- The roller turns a robot's drive belt through 90° beside its pulley and keeps the belt from wandering, as the pulley has no flanges.
- Datum: face of the mounting plate, z = 0, on the axle's centre line.
- Bearings: two, 15 x 32 x 9 mm, at z = 9 to 18 and 36 to 45. A sleeve of 20 mm outside diameter separates their inner rings.
- Belt: 32 mm wide, centred on z = 27. Its smooth back runs on the roller. It is 1.5 mm thick plus 1.2 mm teeth. The back of its straight run lies 20 mm from the axle's centre line.
- Neighbours, measured from the axle's centre line: the pulley's teeth at 36.8 mm. On the traverse drive also a rail block at 24.5 mm, beside one of the two rollers (z = 0 to 26), and the wall of the beam's trough at 25.5 mm, beside both (from z = 39 up).
- Load: 2.6 kN at peak, up to 1,430 rpm.
- 1,600 needed a year, four for each robot.

The straight run sets the running diameter at 40 mm. This leaves a 4 mm wall over the 32 mm bearing seats, stiff enough in 6061-T6 and light to accelerate.

Rims at both ends guide the belt. They are 3 mm high, just above the 2.7 mm of belt and teeth, and stand 33 mm apart, so the belt has 1 mm of play. At 23 mm radius they clear the pulley by 13.8 mm, but the trough's wall by only 2.5 mm and the rail block by 1.5 mm, so they must not be made higher.

Each end has a seat 9 mm deep and 0.015 mm under the bearing's size, so the outer rings are pressed in and turn with the roller. Between the seats the bore narrows to 27 mm. Its shoulder locates the outer rings only and clears the sleeve. The roller is turned from bar and is the same from both ends, so it cannot be fitted the wrong way round.

CAD program (CadQuery, mm):

```python
"""Idler roller."""

import cadquery as cq

LEAD_IN = 0.5
WHEEL_GAP = 9
WHEEL_W = 36
IDLER_D = 40
IDLER_LIP = 3
IDLER_LIP_T = 1.5
BEARING_6002_OUTSIDE = 32
BEARING_6002_WIDTH = 9
BEARING_PRESS = 0.015  # N7 seats in aluminium
ROLLER_WEB = 27

start, end = WHEEL_GAP, WHEEL_GAP + WHEEL_W
web_r = ROLLER_WEB / 2
skin_r = IDLER_D / 2
lip_r = skin_r + IDLER_LIP
seat_r = (BEARING_6002_OUTSIDE - BEARING_PRESS) / 2

# Half section (radius, z), with a bearing seat and its lead-in at each end
wheel = (
    cq.Workplane("XZ")
    .polyline(
        [
            (seat_r + LEAD_IN, start),
            (lip_r, start),
            (lip_r, start + IDLER_LIP_T),
            (skin_r, start + IDLER_LIP_T),
            (skin_r, end - IDLER_LIP_T),
            (lip_r, end - IDLER_LIP_T),
            (lip_r, end),
            (seat_r + LEAD_IN, end),
            (seat_r, end - LEAD_IN),
            (seat_r, end - BEARING_6002_WIDTH),
            (web_r, end - BEARING_6002_WIDTH),
            (web_r, start + BEARING_6002_WIDTH),
            (seat_r, start + BEARING_6002_WIDTH),
            (seat_r, start + LEAD_IN),
        ]
    )
    .close()
    .revolve(360, (0, 0, 0), (0, 1, 0))
)

result = wheel
```
